Our robot's base has a white plastic skin, 5 mm thick, that stands up past a dark deck. From above you look onto the white inside of that rim, and it should be dark instead. This job is the front half.

The skin is 530 x 500 mm outside with 90 mm corner radii. Its front half starts 35.3 mm ahead of the middle. Heights are from the floor: deck top 500, rim 520. The deck's edge is 13 mm inside the skin's outer face, and warm air must leave through a gap of 5 mm along it. In the front wall an opening 70 mm wide reaches up to 508, and your part may show behind it.

Your part stays with the skin whenever that comes off for service. It carries no load, but gets wiped and splashed. Make five a year.

A dark strip that follows the skin does the job, and it needs no paint if the sheet itself is black. I choose ABS, 3 mm thick: with the 5 mm skin that makes 8, and leaves exactly the 5 mm air gap to the deck.

The strip runs from 500.5 to 520 mm, so it clears the deck's level by 0.5 mm and ends flush with the rim. Laid flat it is about 860 mm long. A router cuts it, and it is bent hot over a form to an outer corner radius of 85 mm, the skin's inside. For five a year a form is all the tooling it deserves.

It is glued to the skin along its whole length. Screws would show on the white outside, and glue also lets the strip stiffen the free edge. Both ends stop where the front skin does, so the halves part cleanly.

CAD program (build123d, mm):

```python
"""Front liner."""

from build123d import *

BASE_L, BASE_W, BASE_R = 530, 500, 90
DECK_Z = 497
RIM_Z = 520
SHELL_T, PANEL_T, DECK_T, SEAM_X, SEAM_GAP = 5, 3, 3, 35, 0.6


def wrap(end, out, t, x, z0, z1):
    """A wall t thick round one end of the base, as far as x; its outside lies out beyond the shell's."""
    with BuildSketch(Plane.XY.offset(z0)) as plan:
        for grow, mode in ((out, Mode.ADD), (out - t, Mode.SUBTRACT)):
            RectangleRounded(BASE_L + 2 * grow, BASE_W + 2 * grow, BASE_R + grow, mode=mode)
        with Locations((x + end * BASE_L / 2, 0)):
            Rectangle(BASE_L, 2 * BASE_W, mode=Mode.INTERSECT)
    extrude(plan.sketch, z1 - z0)


LINER_Z = DECK_Z + DECK_T + 0.5
end = 1

with BuildPart() as liner:
    wrap(end, -SHELL_T, PANEL_T, SEAM_X + end * SEAM_GAP / 2, LINER_Z, RIM_Z)

result = liner.part
```
